- Sealing edge for one of five swinging leaves that shut a seed outlet. Pellets measure 2 to 5 mm; the edge must close round a caught one without stalling the drive.
- Datum: outlet axis, leaf shut, its pivot at (33, 0). The other pivots follow every 72°.
- The leaf's rigid edges are two arcs: radius 36.0 about (22.8, −31.4), and radius 41.6 about (−22.8, −31.4). Neighbours' rigid edges are 5.6 mm away.
- The lip lies in a recess in the leaf's upper face, 1.2 mm deep, which ends at x = 25. A fixed plate is 0.3 mm above the leaf.
- The leaf swings 51°; neighbouring lips must not rub.
- Coated seed, ash, dew.
- 100 a year.

If the rigid edges met, a caught pellet would stop the drive. They stay 5.6 mm apart, more than the largest pellet, and soft material fills the gap.

I cut the lip by laser from 1 mm natural rubber sheet, about 40 Shore A, and glue it into the recess. It lies 0.2 mm below the leaf's face, so it is 0.5 mm clear of the fixed plate.

It stands 2.5 mm beyond both rigid edges. Two facing lips then leave 5.6 − 5.0 = 0.6 mm: small enough to hold back 2 mm seed, yet open enough that the lips do not rub. A pellet between them folds the rubber, and the largest also squeezes it.

The edges are arcs of 38.5 and 39.1 mm radius about the same centres as the leaf's. The pivots are 38.8 mm apart, so each tip slides along its neighbour as the leaves open, and the gap only widens, from 0.6 to 0.8 mm. Toward the pivot the lip ends with the recess at x = 25.

The part in CadQuery (millimetres):

```python
"""Leaf lip."""

import math
import cadquery as cq

LEAVES = 5
PIVOT_R = 33
LEAF_REACH = 24
LEAF_BOSS = 11
LEAF_GAP = 0.6
LIP_SHEET = 1
LIP_TO = 25


def polar(radius, angle):
    return cq.Vector(radius * math.cos(math.radians(angle)), radius * math.sin(math.radians(angle)), 0)


def leaf_blade(inset, thickness):
    """Shut, with the outlet's axis at the origin. Both edges have the radius of the pivots' spacing, so each tip slides along the next leaf."""
    pivot = cq.Vector(PIVOT_R, 0, 0)
    convex = pivot - polar(PIVOT_R, 360 / LEAVES)
    concave = polar(PIVOT_R, -360 / LEAVES) - pivot
    spacing = convex.Length
    outline = [
        cq.Vector(0, 0, 0),
        polar(LEAF_REACH + 3, -62),
        polar(LEAF_REACH + 3, -35),
        pivot + polar(LEAF_BOSS / 2, -90),
        pivot + polar(LEAF_BOSS / 2, 90),
        polar(LEAF_REACH, 45),
    ]
    convex_disc = (
        cq.Workplane("XY")
        .moveTo(convex.x, convex.y)
        .circle(spacing - LEAF_GAP / 2 - inset)
        .extrude(thickness)
    )
    concave_disc = (
        cq.Workplane("XY")
        .moveTo(concave.x, concave.y)
        .circle(spacing + LEAF_GAP / 2 + inset)
        .extrude(thickness)
    )
    return (
        cq.Workplane("XY")
        .polyline(outline)
        .close()
        .extrude(thickness)
        .intersect(convex_disc)
        .cut(concave_disc)
    )


# natural rubber, 40 Shore A
lip = leaf_blade(0, LIP_SHEET).intersect(
    cq.Workplane("XY").rect(2 * LIP_TO, 2 * PIVOT_R).extrude(LIP_SHEET)
)

result = lip
```
